Between the floor of a robot's cargo cabinet and the panels above runs a visible band, which this part forms. From the middle of the floor's top face, the panels start 56 mm up; their outline is 430 × 470 mm, with front and back bowed to a 740 mm radius and 12 mm corners. The cabinet's frame rises through the part, 205 mm to either side and up to 192 mm ahead and 186 behind. In the middle of the back, 22 mm up, a key lock with a head 23 mm across lies up to 231.5 mm from the datum and must be reached with its key. The part stands on eight ABS lugs, which are bonded inside its front and back walls, 80 and 158 mm to either side of the middle, and screwed to the floor from below. It sees only knocks and cleaning cloths; 100 are made a year.

The part is a frame-shaped lid, vacuum formed from ABS in a hollow tool with a nominal 3 mm wall, with its top then routed out. It is 54 mm high, which leaves a 2 mm seam under the panels.

Formed walls need draft, here 1.5 degrees, or 1.4 mm over this height. I therefore start the rim 1 mm outside the cabinet's outline, at 432 × 472 mm, and the top comes within about half a millimetre of the panels' faces.

The opening is 413 × 386 mm and clears the frame by 1 mm or more. The ledge that remains, about 8 mm at the sides and wider at front and back, keeps the long walls from bowing. The lock isn't fixed to this thin skin: a 25 mm hole simply clears its head by 1 mm all round. The rim is trimmed 0.2 mm short of the floor.

CAD program (FreeCAD, mm):

```python
"""Sill."""

import math
import FreeCAD as App
import Part
from FreeCAD import Vector

WALL = 3
RIM_GAP = 0.2
DRAFT = 1.5  # upright walls lean to leave their hollow tools
CAB_HW, CAB_HD, CAB_BOW, CAB_CORNER = 215, 235, 740, 12
SILL_PLAN = (CAB_HW + 1, CAB_HD + 1, CAB_BOW, CAB_CORNER + 1)
SILL_Z, SILL_TOP, SILL_OPENING = 290, 344, (413, 386)
PANEL_EDGE = 4.5
KEY_LOCK_Z = 312
KEY_HOLE = 25
REAR = Vector(0, 1, 0)
SIDES = (-1, 1)


def tan(angle):
    return math.tan(math.radians(angle))


KEY_HOLE_PLACE = Vector(0, SILL_PLAN[1], KEY_LOCK_Z - SILL_Z)


def bowed(plan, inset=0, z=0):
    """A plan with straight sides, bowed ends and round corners."""
    half_width, half_depth, bow, corner = (size - inset for size in plan)
    # the round corner touches the side at angle 0 and the bowed end at angle turn
    x = half_width - corner
    turn = math.acos(x / (bow - corner))
    y = half_depth - bow + (bow - corner) * math.sin(turn)
    side, middle, end = [
        (x + corner * math.cos(a), y + corner * math.sin(a)) for a in (0, turn / 2, turn)
    ]

    def point(p, sx, sy):
        return Vector(sx * p[0], sy * p[1], z)

    edges = []
    for s in SIDES:
        edges += [
            Part.LineSegment(point(side, s, -s), point(side, s, s)).toShape(),
            Part.Arc(point(side, s, s), point(middle, s, s), point(end, s, s)).toShape(),
            Part.Arc(point(end, s, s), Vector(0, s * half_depth, z), point(end, -s, s)).toShape(),
            Part.Arc(point(end, -s, s), point(middle, -s, s), point(side, -s, s)).toShape(),
        ]
    return Part.Wire(edges)


def lid(plan, high, edge, inset, below):
    """A drafted lid. With an inset it is the room inside, which runs on below the rim."""
    top = high - inset
    body = Part.makeLoft(
        [
            bowed(plan, inset - below * tan(DRAFT), -below),
            bowed(plan, inset + top * tan(DRAFT), top),
        ],
        True,
        True,
    )
    top_edges = [e for e in body.Edges if e.CenterOfMass.z > top - 0.01]
    return body.makeFillet(edge - inset, top_edges)


def formed(body, wall=WALL, rim_gap=RIM_GAP):
    """The skin of the body below; its rim is trimmed a little short, so that the lugs carry it."""
    return body(0, -rim_gap).cut(body(wall, 5))


def sill_body(inset=0, below=0):
    return lid(SILL_PLAN, SILL_TOP - SILL_Z, PANEL_EDGE, inset, below)


def sill_opening():
    width, depth = SILL_OPENING
    opening = Part.makeBox(width, depth, SILL_TOP, Vector(-width / 2, -depth / 2, 0))
    upright = [e for e in opening.Edges if e.BoundBox.ZLength > SILL_TOP / 2]
    return opening.makeFillet(4, upright)


sill = formed(sill_body)
sill = sill.cut(sill_opening())
sill = sill.cut(Part.makeCylinder(KEY_HOLE / 2, 4 * WALL, KEY_HOLE_PLACE - REAR * (2 * WALL), REAR))

result = sill
Part.show(result)
```
